An engine's air filter box needs a lid that opens without tools, even in gloves; two per robot make 60 a year. The datum is the box's top face, a square flange of 64 mm with 9 mm corners. Inside it a rim stands up 4.5 mm, 55.4 mm square outside with a 2 mm wall. On two opposite sides the rim has a half-round bead of 0.8 mm radius, 24 mm long, 2.5 mm above the datum. The filter foam inside rises 6 mm above the datum and must be held down. The lid must stay on while the engine pulses and the robot shakes. It meets rain, petrol splashes and dust.

Sixty a year does not pay for a mould, so I print it in PA12 powder, which stands petrol and is tough enough to snap on and off. It is dyed blue.

The lid drops over the rim with 0.3 mm all round. Grooves of 0.9 mm radius snap over the two beads. Each bead overlaps the lid's edge by only 0.5 mm, which the lid's sides give as it is pushed on. A skirt 3 mm high matches the box's flange, so water runs off the joint.

On the beaded sides two tabs, 20 mm wide, hang 7 mm below the datum and end in an outward lip. A gloved thumb lifts there, right beside the bead that has to let go.

The inside is 6 mm high, which just touches the foam. The roof is crowned to a 110 mm radius between two slightly raised edges, and sheds water; it is 5 mm thick in the middle and 2 mm towards the sides.

CAD program (CadQuery, mm):

```python
"""Filter lid. The box's top face lies at z = 0; the origin is on the carburettor's axis, so the middle of box and lid lies at x = 13."""

import math

import cadquery as cq

SIDES = (1, -1)
FILTER_W = 60
FILTER_LID_H = 11
FILTER_SHIFT = 13
FILTER_WALL = 2

FILTER_CORNER = 7
FILTER_RIM = 4.5
FILTER_BEAD = 2.5
FILTER_LIP, LIP_H, LID_ROOM, LID_CROWN, LATCH_W = 2, 3, 6, 110, 24


def filter_plan(grow, height):
    return (
        cq.Workplane("XY", origin=(FILTER_SHIFT, 0, 0))
        .rect(FILTER_W + 2 * grow, FILTER_W + 2 * grow)
        .extrude(height)
        .edges("|Z")
        .fillet(FILTER_CORNER + grow)
    )


w, top, edge = FILTER_WALL, FILTER_LID_H, FILTER_W / 2 + FILTER_LIP
section = cq.Workplane("YZ", origin=(FILTER_SHIFT, 0, 0))

lid = filter_plan(0, top + 1)
for rise, width in ((1, 2 * FILTER_W), (0, FILTER_W - 12)):  # a crowned top between two raised edges
    side = top + rise - LID_CROWN + math.sqrt(LID_CROWN**2 - edge**2)
    lid = lid.cut(
        section.moveTo(-edge, side)
        .threePointArc((0, top + rise), (edge, side))
        .lineTo(edge, top + 2)
        .lineTo(-edge, top + 2)
        .close()
        .extrude(width / 2, both=True)
    )
lid = lid.union(filter_plan(FILTER_LIP, LIP_H))
for s in SIDES:  # the latches, which the thumbs lift it by
    latch = [(edge - 1, LIP_H), (edge - 1, 0), (edge + 0.4, 0), (edge + 0.4, -7), (edge + 3.5, -7), (edge + 3.5, -5), (edge + 2, -4), (edge + 2, LIP_H)]
    lid = lid.union(section.polyline([(s * y, z) for y, z in latch]).close().extrude(LATCH_W / 2 - 2, both=True))
lid = lid.cut(filter_plan(-w, FILTER_RIM + 0.5))
lid = lid.cut(filter_plan(-2 * w - 0.3, LID_ROOM))
for s in SIDES:
    lid = lid.cut(section.moveTo(s * (FILTER_W / 2 - w - 0.3), FILTER_BEAD).circle(0.9).extrude(13, both=True))

result = lid
```
